The smallest bellows suction cup of a gripper range, nominal 6 mm at the lip, has to lift 30 g at -60 kPa with twice that as holding force, and stay open for the air at -80 kPa. Its holder is a 3.5 mm nose with a 4.2 mm barb; the barb's back lies 4 mm below the holder's shoulder, and the barb tapers off within 3 mm. We use 20,000 a year indoors, now and then on lightly oiled goods, and the shop can fill 0.8 mm walls in oil-resistant compounds or 0.5 mm in its freest-flowing one.

Folds barely 1.3 mm deep need the thinnest wall, so the cup is black silicone with 0.5 mm flanks. It gives up oil resistance and should keep to dry goods.

Such shallow folds, pulled open by the load, tend to cave in under vacuum. Each waist therefore thickens inward into a hoop; the narrowest still leaves 2.6 mm for the air. The waist under the neck is 0.9 mm thick, because the pocket for the barb narrows back to the 3 mm bore above it. Collapse at -80 kPa and filling of the lip's edge are to be tested.

Two 6.8 mm crests stand 3 mm apart. Inside its 0.25 mm land the lip has 24 mm², so it pulls 1.4 N, and half of that is 2.4 times the load. The neck's 3 mm bore grips the nose, with a step 4 mm down for the barb. It is transfer moulded in one piece.

The model, in FreeCAD:

```python
"""Cup 6."""

import math
import FreeCAD as App
import Part
from FreeCAD import Vector

SILICONE_WALL = 0.5


class Neck:
    """For a holder's 3.5 mm nose, whose 4.2 mm barb catches in the pocket."""
    d = 6
    bore = 3  # as moulded: about a seventh under the holder's nose, which it seals on
    grip = 4  # length of that bore
    pocket = 4.1  # room under it for the flange or barb that holds the cup
    floor = 3  # depth of a conical floor in that room: the bore narrows again under the barb, and thickens the waist below the neck
    mouth = 0.7  # lead-in chamfer
    top_r = 0.3


class Cup:
    """Outside diameters, and heights above the lip."""
    lip = 6
    throat = 4  # the waist next to the lip
    throat_z = 1.3
    waist = 4.2
    root_r = 0.3  # radius in a waist
    crests = 2
    crest = 6.8
    crest_z = 2.7  # of the lowest crest
    pitch = 3
    crown_r = 0.25  # radius on a crest
    neck_z = 8.3
    height = 15.1
    wall = SILICONE_WALL
    roof_z = 7.3  # where the bellows' inside ends
    land = 0.25  # the lip tapers to its edge, and stands on a land of this width
    fold_r = 0.2  # radius inside a crest
    hoop_r = 0.5  # a tight radius inside each waist, which thickens it into a hoop; the hoops keep its shallow folds from caving in
    tuck = (5, 7)  # diameter and height of a last waist right under the neck


LIP_EDGE = 0.4  # height of the lip's edge
POCKET_R = 0.4  # on the pocket's corners, over which the waists are stripped
TUCK_R, HEEL_R = 0.4, 0.9  # in the waist under a neck, and on the neck's lower edge


def heading(a, b):
    """Direction of the straight that runs tangent from bend a to bend b."""
    dr, dz = b[0] - a[0], b[1] - a[1]
    return math.atan2(dz, dr) - math.asin((b[2] - a[2]) / math.hypot(dr, dz))


def on_bend(bend, way):
    """The point where a bend runs in the direction way."""
    r, z, radius = bend
    return Vector(r + radius * math.sin(way), 0, z - radius * math.cos(way))


def rubber_section(bends):
    """A half section of straights and tangent arcs, closed along the axis.
    A bend is (r, z, radius): its centre, and a radius that is + round a crest, - in a waist and 0 at a corner."""
    bends = [(0, bends[0][1], 0), *bends, (0, bends[-1][1], 0)]
    edges = []
    before = None
    for a, b in zip(bends, bends[1:]):
        way = heading(a, b)
        start, end = on_bend(a, way), on_bend(b, way)
        if a[2]:
            edges.append(Part.Arc(on_bend(a, before), on_bend(a, (before + way) / 2), start).toShape())
        edges.append(Part.LineSegment(start, end).toShape())
        before = way
    edges.append(Part.LineSegment(Vector(0, 0, bends[-1][1]), Vector(0, 0, bends[0][1])).toShape())
    return Part.Face(Part.Wire(edges))


def waists():
    """The bends between the crests, from the one next to the lip to the one under the neck."""
    between = [(Cup.waist, Cup.crest_z + (k - 0.5) * Cup.pitch, Cup.root_r) for k in range(1, Cup.crests)]
    last = (*Cup.tuck, TUCK_R)
    return [(d / 2 + radius, z, -radius) for d, z, radius in [(Cup.throat, Cup.throat_z, Cup.root_r), *between, last]]


def crest(z):
    """The bend of the crest at height z."""
    return Cup.crest / 2 - Cup.crown_r, z, Cup.crown_r


def flank_slope(z, waist):
    """The angle at which the flank runs from that waist to the crest at z."""
    r, waist_z, radius = waist
    return heading((r, z - abs(z - waist_z), radius), crest(z))


def fold_reach(z, waist):
    """How far out the bend inside the crest at z may lie, if the flank toward that waist keeps its wall."""
    r, waist_z, radius = waist
    slope = flank_slope(z, waist)
    return r + (abs(z - waist_z) * math.cos(slope) + radius - Cup.wall - Cup.fold_r) / math.sin(slope)


def waist_inside(z, waist):
    """The bend inside a waist next to the crest at z, where the flanks run on into a hoop."""
    r, waist_z, radius = waist
    even = Cup.wall - radius
    return r - (even - Cup.hoop_r) / math.sin(flank_slope(z, waist)), waist_z, -Cup.hoop_r


def cup_outside():
    """Lip, folds, shoulder and neck."""
    top = Cup.height
    throat, *upper = waists()
    bends = [(Cup.lip / 2, 0, 0), (Cup.lip / 2, LIP_EDGE, 0), throat]
    for k, waist in enumerate(upper):
        bends += [crest(Cup.crest_z + k * Cup.pitch), waist]
    bends += [(Neck.d / 2 - HEEL_R, Cup.neck_z, HEEL_R),
              (Neck.d / 2 - Neck.top_r, top - Neck.top_r, Neck.top_r), (Neck.bore / 2, top, 0)]
    return rubber_section(bends)


def cup_inside():
    """The air space: from the lip's land it follows the folds at one wall's distance, then narrows to pocket and neck bore."""
    top, outer = Cup.height, waists()
    bends = [(Cup.lip / 2 - Cup.land, 0, 0)]
    for k in range(Cup.crests):
        z = Cup.crest_z + k * Cup.pitch
        bends += [waist_inside(z, outer[k]), (min(fold_reach(z, waist) for waist in outer[k:k + 2]), z, Cup.fold_r)]
    catch_z = top - Neck.grip
    bends += [(Neck.bore / 2 + POCKET_R, Cup.roof_z, -POCKET_R), (Neck.bore / 2, catch_z - Neck.floor, 0),
              (Neck.pocket / 2 - POCKET_R, catch_z - Neck.floor / 4, POCKET_R),
              (Neck.pocket / 2 - POCKET_R, catch_z - POCKET_R, POCKET_R), (Neck.bore / 2, catch_z, 0),
              (Neck.bore / 2, top - Neck.mouth, 0), (Neck.bore / 2 + Neck.mouth, top, 0)]
    return rubber_section(bends)


outside = cup_outside().revolve(Vector(0, 0, 0), Vector(0, 0, 1), 360)
inside = cup_inside().revolve(Vector(0, 0, 0), Vector(0, 0, 1), 360)

result = outside.cut(inside)
Part.show(result)
```
